Inside a crawler's camera ball, a small motor walks round a fixed gear to tilt the ball, and this is that gear. It sits on an 8 mm trunnion and meshes with a 12-tooth pinion of module 0.5 and 3.5 mm face, 18 mm from the axis. The pair must reduce 5:1. A knock on the ball must make the gear slip at about 0.5 N m: a spring and a 16 mm plate press it with 375 N against the inner ring of a 688 bearing, which is 10.5 mm across. The cap's floor is level with that ring's face, and the motor's plate begins 4.5 mm from it. Grease lies on both faces, speed is 2 rpm, and 20 are made a year.

Five to one on a 12-tooth pinion means 60 teeth, and module 0.5 puts the pitch circles at the required 18 mm centres. The gear is turned from brass C360 and hobbed. Brass runs well against the steel plate and ring when it slips.

The bore is 8.04 mm, free on the trunnion. The toothed part is 3.5 mm thick, like the pinion. A boss of 10.4 mm stands 0.5 mm proud on the bearing side, so the gear touches only the inner ring, and the teeth stay clear of the cap's floor. At 4 mm overall it leaves 0.5 mm to the motor's plate.

The boss carries 375 N on about 29 mm², or 13 MPa. The friction radii are 4.7 mm at the boss and about 6.2 mm at the plate, so it slips at 375 × 0.127 × 10.9 mm = 0.52 N m. The teeth then see only 35 N.

The part in FreeCAD (millimetres):

```python
"""Tilt gear. Free on its trunnion: the clutch presses its boss against the bearing's inner ring.

z = 0 is the face under the clutch plate; the boss ends at z = 4, on the ring's face.
"""

import math
import FreeCAD as App
import Part
from FreeCAD import Vector

SLIP = 0.04  # a spigot or sliding shaft is this much under its bore
GEAR_PLAY = 0.05  # backlash of a spur gear
LEAD = 0.5  # lead-in chamfer
BALL_ROOM = 18.5
TILT_MODULE = 0.5
TILT_GEAR = 60
TILT_FACE = 3.5
TILT_GEAR_Z = 14.5
TILT_BOSS = 10.4
TILT_SEAT = 8  # the gear is free on its seat, between a shoulder and a sprung plate on flats


def drilled(shape, d, top, deep):
    """A hole that goes down from z = top."""
    return shape.cut(Part.makeCylinder(d / 2, deep, Vector(0, 0, top - deep)))


def bored(shape, d, top, deep, lead=LEAD):
    """A seat with a lead-in."""
    shape = drilled(shape, d, top, deep)
    return shape.cut(Part.makeCone(d / 2, d / 2 + lead, lead, Vector(0, 0, top - lead)))


def flank(module, teeth, backlash, shift=0):
    """(radius, half the tooth's angle in degrees) at the root, and at three points up a 20 degree involute."""
    pitch = module * teeth / 2
    base, root, tip = pitch * math.cos(math.radians(20)), pitch + shift - 1.25 * module, pitch + shift + module
    unrolled = lambda r: math.tan(a := math.acos(min(base / r, 1))) - a
    half = lambda r: math.degrees((math.pi * module / 2 + 2 * shift * math.tan(math.radians(20)) - backlash) / (2 * pitch) + unrolled(pitch) - unrolled(r))
    foot = max(base, root + 0.1 * module)
    return [(r, half(r)) for r in (root, foot, (foot + tip) / 2, tip)]


def polar(r, angle):
    return Vector(r * math.cos(math.radians(angle)), r * math.sin(math.radians(angle)), 0)


def gear_outline(module, teeth, backlash, shift=0):
    """Outline of a spur gear with a tooth on +x."""
    side = flank(module, teeth, backlash, shift)
    step = 360 / teeth
    root, tip = side[0][0], side[3][0]
    edges = []
    for k in range(teeth):
        rise, fall = ([polar(r, k * step + way * a) for r, a in side] for way in (-1, 1))
        edges += [
            Part.LineSegment(rise[0], rise[1]).toShape(),
            Part.Arc(rise[1], rise[2], rise[3]).toShape(),
            Part.Arc(rise[3], polar(tip, k * step), fall[3]).toShape(),
            Part.Arc(fall[3], fall[2], fall[1]).toShape(),
            Part.LineSegment(fall[1], fall[0]).toShape(),
            Part.Arc(fall[0], polar(root, (k + 0.5) * step), polar(root, (k + 1) * step - side[0][1])).toShape(),
        ]
    return Part.Face(Part.Wire(edges))


length = BALL_ROOM - TILT_GEAR_Z
gear = gear_outline(TILT_MODULE, TILT_GEAR, GEAR_PLAY).extrude(Vector(0, 0, TILT_FACE))
gear = gear.fuse(Part.makeCylinder(TILT_BOSS / 2, length)).removeSplitter()
gear = bored(gear, TILT_SEAT + SLIP, length, length, 0.2)

result = gear
Part.show(result)
```
